- Passes a finger's push to a small key that releases one of a robot's brakes. Six sit in a row, 16 mm apart.
- Datum: the top of a rubber membrane, on which the button rests.
- Below the membrane is a steel sheet with a 12 mm hole over each key. The push must go through the middle of that hole.
- Above is a plastic guard with a 13 mm hole for each button. Its roof runs from 5.9 to 8.4 mm over the datum.
- The button must not fall out or stand clearly proud of the guard, where a sleeve could press it.
- The stroke is short. Dust and splashes reach the top.
- 1800 a year.

At 1800 a year a round piece this small comes off a bar lathe without a mould, so I turn it from acetal rod. Acetal slides in the guard without grease and doesn't rust.

There are three diameters. The foot is 5 mm across and 3 high, which leaves 3.5 mm all round inside the sheet's 12 mm hole, so it presses the membrane and not the steel. The collar is 15 mm across: wider than the guard's 13 mm hole, so the button is captive, and 1 mm clear of its neighbour at 16 mm pitch. Its top is at 5.7, 0.2 under the roof, so the button rests without pressing the key.

The head is 12.4 mm, with 0.3 mm of play all round in the hole. It ends at 8.5, practically flush with the guard. Outer edges have 0.4 mm chamfers.

The part in CadQuery (millimetres):

```python
"""Button."""

import cadquery as cq

BEZEL, BEZEL_WALL, BUTTON_HOLE = (56, 128, 8.5), 2.5, 13

stem, flange, cap = 5 / 2, (BUTTON_HOLE + 2) / 2, (BUTTON_HOLE - 0.6) / 2
low, high, top = 3, BEZEL[2] - BEZEL_WALL - 0.3, BEZEL[2]
edge = 0.4

# Half section through (radius, height) points; each outer corner is chamfered
BUTTON = [
    (0, 0),
    (stem - edge, 0),
    (stem, edge),
    (stem, low),
    (flange - edge, low),
    (flange, low + edge),
    (flange, high - edge),
    (flange - edge, high),
    (cap, high),
    (cap, top - edge),
    (cap - edge, top),
    (0, top),
]

result = cq.Workplane("XZ").polyline(BUTTON).close().revolve(360, (0, 0, 0), (0, 1, 0))
```
